We need the fixed half of the hinge for a filler lid on a spraying drone's tank. Take the midpoint between its two fixing threads as the datum. These are M6, 24 mm apart, in flat plastic bosses on the tank.

The hinge pin is 6 mm in diameter and lies parallel to the line of the threads, directly over it and 14.5 mm above the bosses. It has 55 mm between its head and its clip. The lid's lever is 49 mm wide at the pin.

Closing the lid pulls the pin upward with about 100 N. When the lid has opened by 100 degrees, the lever's tail must find a stop. The tail comes down 34 mm behind the pin and is 47 mm wide. The part is wet with farm chemicals every day. We need 3000 a year.

The pin needs a support on each side of the lever, and the tail needs a floor behind it. One U-shaped sheet gives all three, so I cut it by laser from 2 mm 5052 and fold up two cheeks. Anodising protects it from the chemicals.

The cheeks are 51 mm apart inside, which leaves about 1 mm on each side of the lever. Outside they measure 55 mm, to suit the pin. At 100 N the pin presses on two 2 x 6 mm edges with about 4 MPa, so thickness is no problem.

The floor runs 42 mm behind the pin, 8 mm past the point where the tail lands. The cheeks are 22.5 mm high round the pin and slope down to 11 mm at the floor's end, so they stiffen it all the way. The pin's holes are drilled after folding, through both cheeks in one pass, so that they line up. Two 6.6 mm holes take the fixing screws.

The model, in CadQuery:

```python
"""Lid bracket. The midpoint between the fixing threads, on the bosses' face, lies at (-106, 0, -30.5); y runs along the pin, z up, and the tail lands on the -x side."""

import cadquery as cq

LID_PIN = (-106, -16)
INSERT_FLANGE = 1.5

SHOULDER_W = -32
HINGE_SCREWS = [(LID_PIN[0], -12), (LID_PIN[0], 12)]
BAR_SHEET = 2
BAR_SIDE = 25

BRACKET_BASE = SHOULDER_W + INSERT_FLANGE

t, (u, w) = BAR_SHEET, LID_PIN
half, high = BAR_SIDE + 0.5, w - BRACKET_BASE + 8  # half the clear width, cheek height
length = 53

# Folded channel: inner bend radius t, outer 2 * t
inside = (
    cq.Workplane("XY", origin=(u - 42, 0, BRACKET_BASE + t))
    .box(length, 2 * half, high, centered=(False, True, False))
    .edges("|X and <Z")
    .fillet(t)
)
channel = (
    cq.Workplane("XY", origin=(u - 42, 0, BRACKET_BASE))
    .box(length, 2 * (half + t), high, centered=(False, True, False))
    .edges("|X and <Z")
    .fillet(2 * t)
    .cut(inside)
)

# Side view of the cheeks
cheek = (
    cq.Workplane("XZ", origin=(0, 0, BRACKET_BASE))
    .polyline([(u + 11, 0), (u + 11, 2 * t), (u + 8, high), (u - 8, high), (u - 42, 11), (u - 42, 0)])
    .close()
    .extrude(half + 2 * t, both=True)
    .edges("|Y and >Z")
    .fillet(7)
)

screw_holes = (
    cq.Workplane("XY", origin=(0, 0, BRACKET_BASE - 1))
    .pushPoints(HINGE_SCREWS)
    .circle(6.6 / 2)
    .extrude(t + 2)
)
pin_hole = cq.Workplane("XZ").center(u, w).circle(6.2 / 2).extrude(BAR_SIDE + 5, both=True)

result = channel.intersect(cheek).cut(screw_holes).cut(pin_hole)
```
